This half of a toy gearbox, closed by hand by an eight-year-old, holds the motor and gears and carries a leg, an arm and half a face. From the main axle at the middle plane, with u along the case, v toward its back and x outward, it takes a 6 x 14 mm motor at (-5.4, 17.7) from x = 0, with two 0.6 leads; fixed 2 mm shafts at (-1.6, 9.4) and (9.55, 0); turning 2 mm axles at (0, 0) and (14.9, 7.9); a 5 mm hip pin at (13.1, 13.9); the arm's 5.0 and the face's 4.2 sockets at (23.2, 15.6) and (31.2, 15.6); and three 2.4 pins of the other half at (21.6, -2.3), (6, 18) and (27.2, 15.6), while a 15.7 gear on the main axle passes the first shaft at x = 3.3 to 5.9. The same case serves the kit's vehicle, beetle and dinosaur: for them it bears a turning 2 mm drill shaft along u at x = 0, v = 7.9, and has 3.0 clips for tail, horn and claws at (-13.5, 14.8), (-12.8, 1.8) and (22.6, -8.2), a 3.4 bar for the helmet's link at (-4, 26.4), a 3.7 peg for the beetle's links at (1.9, 17.5) and a 4.0 peg for the vehicle's front wheels at (29.6, -0.4). The axle gives 11 mN m, the plastic reaches 60 °C, the gears must be visible, the tool has no slides, and 100,000 are made yearly.

A child lays the gears in from one side, so this half is an open tray that ends at the middle plane. It is injection moulded in see-through ABS with 1.15 mm walls. Bosses and pegs run along x, the way the tool opens.

The tooth force is only 11 / 7.6 = 1.4 N, so plain bores serve as bearings: 2.04 for the fixed shafts and 2.1 for the axles.

The first shaft's boss needs care. The passing gear leaves 9.55 - 7.86 = 1.7 mm, less than the boss's radius of 2.4. The boss is therefore full only beyond x = 6.1, and continues inward as a half moon on the far side of the shaft.

The motor sits 10.5 mm deep on three ribs that press 0.03, with a 2.4 hole behind to push it out. A slot about 0.55 wide grips the leads. The pegs for arm and face each have a flat, so neither can turn. Ribbed sockets take the other half's pins.

CAD program (CadQuery, mm):

```python
"""Left case."""

import math
import cadquery as cq

WALL = 1.15
DRAFT = 1.0
SLIGHT = 0.7  # draft of ribs, pegs and bores
PEG_DRAFT = 0.8
PLAY, STEEL_PLAY, FLOAT = 0.2, 0.1, 0.15  # running fits: between mouldings, on a steel shaft, along a shaft
GRIP = 0.05  # press fits that a child opens and shuts: the peg flattens the points of the crush ribs
MOTOR_GRIP = 0.03
RIBS, RIB_TIP, FLUTE = 3, 0.04, 0.06  # pointed crush ribs of a socket: count, width at the tip, and the gap round the peg between them
KEY_HALF = 48  # half the angle that the flat of a keyed peg spans
LAND = 3.0  # straight length of a press fit
LEAD = 0.3  # lead-in chamfers
SNAP_D = 4.0
SPLIT = 1.2
BEAD = 0.22  # catches that strip out of the mould
AXLE_Z = 41.4
HIP_RISE = 19.1
CASE_TILT = 43.5
MODULE = 0.4
MOTOR_TEETH = 8
PINION_TEETH = 10
WHEEL_TEETH = 38
CLOSER = 0.05  # the teeth push the gears apart through the play of their bores
MESH = MODULE * (PINION_TEETH + WHEEL_TEETH) / 2 - CLOSER
MOTOR_MESH = MODULE * (MOTOR_TEETH + WHEEL_TEETH) / 2 - CLOSER
GEAR_L = 5.1
GEAR_STEP = 2.8
AXLE_GEAR_X = 3.3
AXLE_GEAR_L = 3.7
GEAR_X = [AXLE_GEAR_X - FLOAT - GEAR_L + k * GEAR_STEP for k in (-1, 0, 1)]
SHAFT_D = 2.0
SHAFT_L = 15.5
SHORT_AXLE = 18.0
MOTOR_D = 6.0
MOTOR_L = 14.0
MOTOR_X = 0.0
DRILL_WALLS = (23.7, 29.5)


def polar(radius, angle, about=(0, 0)):
    return about[0] + radius * math.cos(math.radians(angle)), about[1] + radius * math.sin(math.radians(angle))


def bearing(a, b):
    """Direction from a to b, in degrees."""
    return math.degrees(math.atan2(b[1] - a[1], b[0] - a[0]))


MAIN = (0, 0)
MOTOR_REACH, MOTOR_ANGLE = 18.55, 107
MOTOR = polar(MOTOR_REACH, MOTOR_ANGLE)
FIRST = polar(MESH, MOTOR_ANGLE - math.degrees(math.acos((MESH**2 + MOTOR_REACH**2 - MOTOR_MESH**2) / (2 * MESH * MOTOR_REACH))))
THIRD = (MESH, 0)
SHORT = polar(MESH, 56, THIRD)
HIP = polar(HIP_RISE, 90 - CASE_TILT)
CASE_X, NOSE_X, RECESS_X, POD_X = 10.5, 6.5, 9.1, 16.6
CASE_TOP, CASE_BELLY = 23.2, -5.9
CASE = [(-5.1, -10.3, 2), (14, -10.3, 2), (19.1, CASE_BELLY, 1), (34.6, CASE_BELLY, 2.5), (34.6, 19.1, 2), (22, 19.1, 2), (10.3, CASE_TOP, 2), (-10, CASE_TOP, 2), (-11.9, 21.3, 2), (-10.3, -5.1, 2)]
NOSE = [(31, -1.8), (35.4, -1.8, 2), (39.7, 2.2, 2), (39.7, 15.2, 2), (35.6, 18.8, 2), (31, 18.8)]
RECESS = [(-15, -14), (11.6, -14), (11.6, 11.6, 10), (-15, 11.6)]
POD = [(MOTOR[0] - 4, MOTOR[1] - 4, 3.9), (MOTOR[0] + 4, MOTOR[1] - 4, 3.9), (MOTOR[0] + 4, 22.9, 1.2), (MOTOR[0] - 4, 22.9, 1.5)]
SEAT = [(-10.8, 13.6), (-1.3, 13.6, 3.9), (-1.3, 22.5), (-9.7, 22.5), (-11.2, 21)]
SEAT_X = 3.5
LEAD_CHANNEL = [(-5.4, 19), (-2.6, 19), (-2.6, 21.7), (-5.4, 21.7)]
LEAD_SLOT, LEAD_SLOT_ANGLE, LEAD_SLOT_X = (16.8, 20.3), 35, 2.7  # in the left half's back; it grips both leads
DRILL_HOLE_U, DRILL_HOLE_D = 37, 5.4
HIP_PEG_D = 5.0
BOSS_X = AXLE_GEAR_X + AXLE_GEAR_L + 0.1  # inner faces of the axles' bearings
FACE_REST, FACE_REST_X = (-6.4, -4.9), 3.5  # the tab under the chin: from y, to y; its half width
JOIN_PINS, JOIN_D = [(21.6, -2.3), (6, 18), (27.2, 15.6)], 2.4
LUG, LUG_D, LUG_X = (-4, 26.4), 5.4, (2.7, 4.5)
SHOULDER_PEG, SHOULDER_PEG_D, SHOULDER_PEG_L = (23.2, 15.6), 5.0, 6.0
HEAD_PEG, HEAD_PEG_D, HEAD_PEG_L = (31.2, 15.6), 4.2, 3.8
BEETLE_PEG, BEETLE_PEG_X = (1.9, 17.5), 19.0  # set off from the motor's pod and the leg
WHEEL_PEG, WHEEL_PEG_X, PAD_X = (29.6, -0.4), 20.8, 12.0
PAD = ((29, 0.4), 8.6, 9.6, 1.6)
CLAW_FORK, FORK_BORE, FORK_X = (22.6, -8.2), 3.0, 3.5
TAIL_FORKS = [((-13.5, 14.8), 6.0, 9.0), ((-12.8, 1.8), 0.0, 3.1)]  # centre, from x, to x
FORK_ANGLE = 183
PINCH = 0.55
FACE_SIDE = [(-15, 66), (-12, 67), (8, 79), (8, 95), (-15, 95)]


def at_x(x):
    """Workplane across the case; points are (u, v), which lie along the program's y and z."""
    return cq.Workplane("YZ", origin=(x, 0, 0))


def corners(points):
    """Each corner with its radius, the directions into and out of it, and which way round the outline runs."""
    spots = [cq.Vector(*p[:2]) for p in points]
    sense = math.copysign(1, sum(a.cross(b).z for a, b in zip(spots, spots[1:] + spots[:1])))
    for k, p in enumerate(points):
        into, out = (spots[k] - spots[k - 1]).normalized(), (spots[(k + 1) % len(spots)] - spots[k]).normalized()
        yield spots[k], p[2] if len(p) > 2 else 0, into, out, sense


def inset(points, by):
    """The outline moved inward, its corner radii following."""
    moved = []
    for spot, radius, into, out, sense in corners(points):
        inward = cq.Vector(0, 0, sense).cross(into + out) * (1 / (1 + into.dot(out)))
        convex = math.copysign(1, into.cross(out).z * sense)
        moved.append((spot.x + by * inward.x, spot.y + by * inward.y, radius and max(radius - convex * by, 0.25)))
    return moved


def sketch(points, x):
    """A closed outline from corners (a, b) or rounded corners (a, b, radius)."""
    outline = at_x(x)
    for k, (spot, radius, into, out, _) in enumerate(corners(points)):
        half = math.acos(max(-1, min(1, into.dot(out)))) / 2
        reach = radius * math.tan(half)
        start = spot - into * reach
        outline = outline.lineTo(start.x, start.y) if k else outline.moveTo(start.x, start.y)
        if radius:
            middle = spot + (out - into).normalized() * (radius * (1 / math.cos(half) - 1))
            outline = outline.threePointArc(middle, spot + out * reach)
    return outline.close()


def lofted(*sections):
    """The solid with straight flanks through these outlines."""
    return cq.Workplane(obj=cq.Solid.makeLoft([section.val() for section in sections], True))


def tapered(points, x, amount, draft=DRAFT):
    """A drafted extrusion."""
    return lofted(sketch(points, x), sketch(inset(points, abs(amount) * math.tan(math.radians(draft))), x + amount))


def disc(centre, d, x):
    return at_x(x).moveTo(*centre).circle(d / 2)


def coned(centre, d, x, amount, draft=SLIGHT):
    """A drafted peg or bore."""
    return lofted(disc(centre, d, x), disc(centre, d - 2 * abs(amount) * math.tan(math.radians(draft)), x + amount))


def keyed(centre, d, x, facing=0):
    """A round section with one flat."""
    a, b, c = (polar(d / 2, facing + angle, centre) for angle in (KEY_HALF, 180, -KEY_HALF))
    return at_x(x).moveTo(*a).threePointArc(b, c).close()


def ribbed(centre, d, x, grip=GRIP, gap=FLUTE):
    """The socket for a peg of diameter d, which bears only on its pointed ribs."""
    wall, point = d / 2 + gap, (d - grip) / 2
    tip, foot = math.degrees(RIB_TIP / 2 / point), math.degrees((RIB_TIP / 2 + wall - point) / wall)
    step = 360 / RIBS
    outline = at_x(x).moveTo(*polar(wall, -foot, centre))
    for k in range(RIBS):
        at = k * step
        rib = [polar(r, at + angle, centre) for r, angle in ((point, -tip), (point, 0), (point, tip), (wall, foot))]
        outline = outline.lineTo(*rib[0]).threePointArc(rib[1], rib[2]).lineTo(*rib[3])
        outline = outline.threePointArc(polar(wall, at + step / 2, centre), polar(wall, at + step - foot, centre))
    return outline.close()


def slimmed(d, length):
    """The diameter of a keyed peg, and of its socket, so far from the root."""
    return d - 2 * length * math.tan(math.radians(PEG_DRAFT))


def keyed_peg(centre, d, x, length, facing):
    """A keyed peg that stands on x, through its root, end and chamfer."""
    end = slimmed(d, length - LEAD)
    return lofted(*[keyed(centre, size, x + along, facing) for along, size in ((0, d), (length - LEAD, end), (length, end - 2 * LEAD))])


def oblong(centre, a, b, radius=0, angle=0):
    spots = [(-a / 2, -b / 2), (a / 2, -b / 2), (a / 2, b / 2), (-a / 2, b / 2)]
    return [(*polar(math.hypot(*p), bearing((0, 0), p) + angle, centre), radius) for p in spots]


def span(a0, a1, b0, b1, radius=0):
    return [(a0, b0, radius), (a1, b0, radius), (a1, b1, radius), (a0, b1, radius)]


def lead_in(centre, d, x, way):
    """The chamfer at the mouth of a bore that runs from x along way (1 or -1)."""
    return lofted(disc(centre, d + 2 * LEAD, x), disc(centre, d - 0.2, x + way * (LEAD + 0.1)))


def to_robot(spot, origin=(0, AXLE_Z), tilt=CASE_TILT):
    """(y, z) of a point of the case, or of another tilted piece."""
    return polar(math.hypot(*spot), bearing((0, 0), spot) + tilt, origin)


def to_case(spot):
    """(u, v) of a point (y, z) of the robot."""
    return to_robot((spot[0], spot[1] - AXLE_Z), MAIN, -CASE_TILT)


def fork(centre, facing, bore=FORK_BORE, mouth=2.4):
    """Outline of a two-pronged clip that opens toward facing."""
    half = bore / 2 + 1.8
    return [(*to_robot(p[:2], centre, facing), *p[2:]) for p in [(-3, -half), (2, -half, 0.7), (2, -mouth / 2, 0.5), (0, -mouth / 2), (0, mouth / 2), (2, mouth / 2, 0.5), (2, half, 0.7), (-3, half)]]


def case_room():
    """The hollow of a case half."""
    return (
        lofted(*[sketch(inset(CASE, by), x) for x, by in ((0, WALL), (CASE_X - 1.9, WALL + 0.15), (CASE_X - WALL, WALL + 0.7))])
        .union(tapered(inset(NOSE, WALL), 0, NOSE_X - WALL))
        .cut(tapered(inset(RECESS, -WALL), CASE_X, RECESS_X - WALL - CASE_X))
    )


def under_fork():
    """The way of the core that forms the back of the outer tail clip."""
    centre, x, _ = TAIL_FORKS[0]
    return tapered(oblong(centre, 4.3, 6.8, angle=FORK_ANGLE), x, -x, -SLIGHT)


def lead_slot():
    """The leads are pressed into it, and it takes a pull off their solder joints."""
    return lofted(*[sketch(oblong(LEAD_SLOT, 4, width, angle=LEAD_SLOT_ANGLE), x) for x, width in ((0, PINCH + 0.45), (0.8, PINCH + 0.02), (LEAD_SLOT_X, PINCH - 0.02))])


def face_rest():
    """The tab on the case's back on which the face stands, so that a push on the head doesn't twist its pegs."""
    (y0, z0), (y1, z1) = FACE_SIDE[1:3]
    top = [(y, z0 + (z1 - z0) * (y - y0) / (y1 - y0)) for y in FACE_REST]
    return [to_case(p) for p in (*top, *((y, z - 5.5) for y, z in top[::-1]))]


roof = CASE_X - WALL
case = (
    lofted(*[sketch(inset(CASE, by), x) for x, by in ((0, 0), (CASE_X - 1.2, 0.12), (CASE_X, 1.3))])
    .union(tapered(NOSE, 0, NOSE_X))
    .cut(tapered(RECESS, CASE_X, RECESS_X - CASE_X))
    .union(tapered(POD, RECESS_X, POD_X - RECESS_X, SLIGHT))
    .union(tapered(oblong(*PAD), roof, PAD_X - roof))
)

# clips for the other models' tail, horn and claws
case = case.cut(under_fork())
for centre, x0, x1 in TAIL_FORKS:
    case = case.union(tapered(fork(centre, FORK_ANGLE), x0, min(x1, RECESS_X - 0.1) - x0, SLIGHT))
    case = case.cut(disc(centre, FORK_BORE, x0).extrude(x1 - x0))
case = case.union(tapered(fork(CLAW_FORK, -90, mouth=1.8), 0, FORK_X, SLIGHT))
case = case.cut(disc(CLAW_FORK, FORK_BORE - GRIP, 0).extrude(FORK_X))

case = case.union(tapered(face_rest(), 0, FACE_REST_X, SLIGHT))

# bar on two lugs, for the link that carries the helmet in the vehicle and the beetle
lug = [(LUG[0] - 3.4, 22.4), (LUG[0] + 3.4, 22.4), (LUG[0] + 2.5, LUG[1] + LUG_D / 2, 2.3), (LUG[0] - 2.5, LUG[1] + LUG_D / 2, 2.3)]
case = (
    case.union(sketch(lug, LUG_X[0]).extrude(LUG_X[1] - LUG_X[0]))
    .union(disc(LUG, 3.4, 0).extrude(LUG_X[0]))
    .cut(coned(LUG, 1.6, LUG_X[1], 1 - LUG_X[1]))
    .cut(case_room())
)

# pegs outside
for centre, d, length in ((SHOULDER_PEG, SHOULDER_PEG_D, SHOULDER_PEG_L), (HEAD_PEG, HEAD_PEG_D, HEAD_PEG_L)):
    case = case.union(keyed(centre, d, CASE_X, 90).extrude(-0.5))
    case = case.union(keyed_peg(centre, d, CASE_X, length, 90))
# split pegs, whose beads keep the beetle's links and the vehicle's front wheels on
for centre, d, tip in ((BEETLE_PEG, 3.7, BEETLE_PEG_X), (WHEEL_PEG, SNAP_D, WHEEL_PEG_X)):
    r = d / 2
    peg = [(CASE_X - 0.5, 0), (CASE_X - 0.5, r + 0.08), (tip - 1.4, r - 0.02), (tip - 1.1, r + BEAD - 0.02), (tip - 0.9, r + BEAD - 0.02), (tip, r - LEAD), (tip, 0)]
    case = case.union(cq.Workplane("XY", origin=(0, *centre)).polyline(peg).close().revolve(360, (0, 0, 0), (1, 0, 0)))
    case = case.cut(tapered(oblong(centre, SPLIT + 0.3, 6), tip, -7, 2))

# Each shaft has a boss, and each gear a thrust face on both sides. Where another gear passes, the boss goes on
# as a half moon. Rows: shaft, end of the boss, end of the half moon, the gear that passes
left = [x + GEAR_L + FLOAT for x in GEAR_X]
bosses = [(FIRST, left[2], left[0], MAIN), (THIRD, left[2], None, None), (MAIN, BOSS_X, None, None), (SHORT, BOSS_X, None, None)]
for centre, x, reach, passing in bosses:
    top = roof + 0.3 if centre == SHORT else RECESS_X - 0.5
    bore, floor = {MAIN: (SHAFT_D + STEEL_PLAY, RECESS_X), SHORT: (SHAFT_D + STEEL_PLAY, SHORT_AXLE / 2 + 0.3)}.get(centre, (SHAFT_D + 0.04, SHAFT_L / 2 + 0.1))
    case = case.union(coned(centre, 4.8, top, x - top))
    if reach is not None:
        away = bearing(passing, centre)
        case = (
            case.union(coned(centre, 4.4, x, reach - x))
            .cut(tapered(oblong(polar(-1.8, away, centre), 4, 6, angle=away), reach, x - reach, SLIGHT))
            .cut(coned(centre, SHAFT_D + 0.5, reach, x - reach))
        )
    case = case.cut(disc(centre, bore, x).extrude(floor - x))
    case = case.cut(lead_in(centre, bore - 0.3, x, 1))
case = (
    case.union(disc(HIP, HIP_PEG_D + 2.4, roof + 0.3).extrude(-1.9))
    .cut(disc(HIP, HIP_PEG_D + PLAY, CASE_X).extrude(-3.2))
    .cut(lead_in(HIP, HIP_PEG_D + PLAY, CASE_X, -1))
)

# two cross walls bear the drill shaft
for u in DRILL_WALLS:
    case = case.union(tapered(span(u - 0.1, u + 1.4, CASE_BELLY + 0.7, 18.4), roof + 0.2, -roof - 0.2, SLIGHT))
case = case.cut(cq.Workplane("ZX", origin=(0, DRILL_WALLS[0] - 1, SHORT[1])).circle((SHAFT_D + STEEL_PLAY) / 2).extrude(9))
case = case.cut(cq.Workplane("ZX", origin=(0, DRILL_HOLE_U, SHORT[1])).circle(DRILL_HOLE_D / 2).extrude(4))

# the halves are pinned together, sockets on the left and pins on the right
for centre in JOIN_PINS:
    case = (
        case.union(coned(centre, JOIN_D + 2.3, roof + 0.2, -roof - 0.2))
        .cut(ribbed(centre, JOIN_D, 0).extrude(LAND))
        .cut(coned(centre, JOIN_D - 0.2, LAND, roof - LAND))
        .cut(lead_in(centre, JOIN_D, 0, 1))
    )

# the left pod holds the motor, 6 x 14; a rib in the right one keeps it there
back = MOTOR_X + MOTOR_L
grips = disc(MOTOR, MOTOR_D + 0.8, SEAT_X).extrude(back - SEAT_X).cut(ribbed(MOTOR, MOTOR_D, SEAT_X, grip=MOTOR_GRIP, gap=0.22).extrude(back - SEAT_X))
case = (
    case.union(tapered(SEAT, roof + 0.1, SEAT_X - roof - 0.1, SLIGHT))
    .cut(coned(MOTOR, MOTOR_D + 0.35, SEAT_X, back - SEAT_X, 0.55))
    .union(grips)  # its ribs have no draft
    .cut(lead_in(MOTOR, MOTOR_D + 0.1, SEAT_X, 1))
    .cut(disc(MOTOR, MOTOR_D - 1.2, back).extrude(POD_X - 1.1 - back))
    .cut(tapered(LEAD_CHANNEL, SEAT_X, POD_X - 1.1 - SEAT_X, SLIGHT))
    .cut(disc(MOTOR, 2.4, POD_X).extrude(-1.1))  # to push the motor out
    .cut(lead_slot())
)

result = case
```
